A back-support suit pulls on the wearer's left thigh through this pad, which wraps a thigh about 165 mm wide and 190 mm deep. The datum lies at the back of the thigh, x toward the other leg and y up. A ring's tab, with a lap of 25 × 38 mm centred on (46, 113), pulls upward at 79 degrees to the x axis with up to 200 N. Under it a cloth facing, 0.5 mm thick, is sewn to the pad and carries the pull on round the inside of the thigh. Binding tape closes the pad's edge all round and laps 8 mm over each side. A light hanger's tab, 20 × 30 mm, sits at (-164, -4). In front, a buckle's tab is centred on (329, -113.5), and its strap starts at (-95, -6), is sewn on over its first 38 mm only, and lies free from there round the outside, so that it can be drawn in. There must be little bulk between the legs. Yearly need: 3,000, all machine-washed.

A pull of 200 N upward at one point would lift a plain band at the back, so the pad rises there to a peak a little over 200 mm above its lower edge. The ring's lap lies on it, along the edge toward the other leg; its upper corner reaches 1.3 mm past the cut, onto the binding, which stands out 2 mm there.

From the peak two arms go round the thigh. The outer one ends about 70 mm wide and spreads the pressure. The inner one narrows to 46 mm between the legs, still enough for 25 mm webbing, and it is long: it passes through to the front and laps over the outer arm, so that the buckle is within reach.

The piece is one die cut of 5 mm spacer laminate, about 693 × 299 mm flat, with no seam on the inside of the thigh. Straight folds, 196 degrees outward and 190 inward, roll it round the leg; a further one shapes the peak to the buttock. The arms slope in the flat pattern.

The part in CadQuery (millimetres):

```python
"""Left cuff pad, as worn: the origin lies between the hip joints, the wearer faces -y, his left is +x and z is up.
The brief's datum is at (100, 113, -79); the outline and the folds are measured from it on the flat pattern."""

import math
import cadquery as cq

PAD_T = 5  # face cloth laminated on the roll to an open 3D spacer knit, and cut as one
CUFF_SEAT = (100, 113, -79, 180, 14, -3)
CUFF_OUTLINE = [(63, 145, 14), (20, 154, 14), (-19, 47, 110), (-180, 10, 300), (-343, -98, 26), (-305, -157, 26), (-150, -62, 300), (11, -46, 300),
                (97, -76, 300), (200, -104, 300), (304, -133, 100), (353, -136, 12), (363, -107, 12), (321, -90, 100), (215, -60, 300), (145, -39, 200), (42, 10, 60)]
CUFF_FOLDS = [
    [(20, 80, 95, 18, 90)],  # the peak on the buttock
    [(-44, -15, 178, 40, 25), (-76, -16, 185, 31, 50), (-116, -18, 192, 20, 95), (-192, -24, 199, 26, 65), (-230, -36, 198, 21, 75),
     (-268, -52, 205, 28, 45), (-300, -68, 201, 30, 25)],  # round the outside of the thigh
    [(62, -38, -4, 50, 20), (88, -50, -1, 24, 50), (118, -60, 0, 10, 125), (152, -70, -4, 13, 125), (188, -78, -15, 13, 110),
     (222, -86, -22, 8, 155), (256, -92, -29, 33, 45), (290, -96, -22, 39, 30)]]  # between the legs, and over the outer arm in front


def heading(degrees):
    return cq.Vector(math.cos(math.radians(degrees)), math.sin(math.radians(degrees)), 0)


class Fold:
    """Cloth that lies in the plane `before` rolls about an axis. start, way and width give the rolled strip in the pattern."""

    def __init__(self, before, centre, way, angle):
        self.before, self.centre, self.way, self.angle = before, centre, way, angle
        self.start = cq.Vector(centre.x, centre.y, 0)
        self.width = abs(centre.z * math.radians(angle))
        self.after = self.plane(self.width)

    def depth(self, point):
        return (point - self.start).dot(self.way)

    def plane(self, depth):
        """The pattern's plane where it touches the roll, that far into the fold."""
        axis = cq.Vector(-self.way.y, self.way.x, 0)
        turn = cq.Location(cq.Vector(0, 0, 0), axis, self.angle * depth / self.width)
        return self.before * cq.Location(self.centre) * turn * cq.Location(self.centre * -1 - self.way * depth)

    def divide(self, face, depth):
        """The parts of a pattern before and beyond a line that far into the fold."""
        parts = face.split(cq.Face.makePlane(basePnt=self.start + self.way * depth, dir=self.way)).Faces()
        return [f for f in parts if self.depth(f.Center()) < depth], [f for f in parts if self.depth(f.Center()) > depth]


class Drape:
    """A surface that unrolls: a flat seat, and arms of folds that lead away from it."""

    def __init__(self, seat, arms):
        self.seat, self.arms = seat, arms

    def patches(self, pattern):
        """The pattern in flat and rolled patches, each with its plane or its fold."""
        rest, out = [pattern], []
        for arm in self.arms:
            parts = [arm[0].divide(face, 0) for face in rest]
            rest, ahead = [f for near, _ in parts for f in near], [f for _, far in parts for f in far]
            for last, fold in zip([None, *arm], arm):
                corners = [fold.depth(v.Center()) for face in ahead for v in face.Vertices()]
                for depth in sorted({0, fold.width, *(round(d, 6) for d in corners if 0.01 < d < fold.width - 0.01)})[last is None:]:
                    parts = [fold.divide(face, depth) for face in ahead]
                    out += [(f, fold if depth else fold.before) for near, _ in parts for f in near]
                    ahead = [f for _, far in parts for f in far]
            out += [(face, arm[-1].after) for face in ahead]
        return out + [(face, self.seat) for face in rest]

    def ply(self, pattern, low, high):
        """The solid between two heights over the pattern."""
        patches, skin = self.patches(pattern), []
        middles = [edge.positionAt(0.5) for face, _ in patches for edge in face.Edges()]
        lifts = [cq.Location(cq.Vector(0, 0, h)) for h in (low, high)]
        for face, on in patches:
            rim = [edge for edge in face.Edges() if sum((edge.positionAt(0.5) - m).Length < 1e-4 for m in middles) == 1]
            if isinstance(on, cq.Location):
                skin += [face.moved(on * lift) for lift in lifts]
                rails = [[edge.moved(on * lift) for lift in lifts] for edge in rim]
            else:
                rails = []
                for edge in rim:
                    count = 5 + round(abs(on.angle * (on.depth(edge.positionAt(1)) - on.depth(edge.positionAt(0))) / on.width) / 10)
                    points = sorted((edge.positionAt(k / count) for k in range(count + 1)), key=on.depth)
                    depths = [on.depth(p) for p in points]
                    planes, shares = [on.plane(d) for d in depths], [(d - depths[0]) / (depths[-1] - depths[0]) for d in depths]
                    rails.append([cq.Edge.makeSpline([cq.Vector((plane * lift * cq.Location(p)).toTuple()[0]) for plane, p in zip(planes, points)],
                                                     parameters=shares)
                                  for lift in lifts])
                skin += [cq.Face.makeRuledSurface(*pair) for pair in zip(*rails)]
            skin += [cq.Face.makeRuledSurface(*pair) for pair in rails]
        return cq.Solid.makeSolid(cq.Shell.makeShell(skin)).fix()


def panel(seat, arms):
    """The drape of a pad from its seat and its rows of folds."""
    x, y, z, yaw, pitch, roll = seat
    origin = cq.Vector(0, 0, 0)
    base = (cq.Location(cq.Vector(x, y, z), cq.Vector(0, 0, 1), yaw)
            * cq.Location(origin, cq.Vector(1, 0, 0), 90 + pitch)
            * cq.Location(origin, cq.Vector(0, 0, 1), roll))
    folded = []
    for rows in arms:
        plane, arm = base, []
        for u, v, across, angle, radius in rows:
            way = heading(across)
            centre = cq.Vector(u, v, -radius) - way * (math.radians(angle) * radius / 2)
            arm.append(Fold(plane, centre, way, angle))
            plane = arm[-1].after
        folded.append(arm)
    return Drape(base, folded)


def pattern(corners):
    """A flat pattern from its corners and their radii."""
    flat = cq.Face.makeFromWires(cq.Wire.makePolygon([cq.Vector(x, y, 0) for x, y, _ in corners], close=True))
    for x, y, radius in corners:
        corner = min(flat.Vertices(), key=lambda v: (v.Center() - cq.Vector(x, y, 0)).Length)
        flat = flat.fillet2D(radius, [corner])
    return flat


drape = panel(CUFF_SEAT, CUFF_FOLDS)
outline = pattern(CUFF_OUTLINE)

piece = drape.ply(outline, 0, PAD_T)

result = cq.Workplane(obj=piece.clean())
```
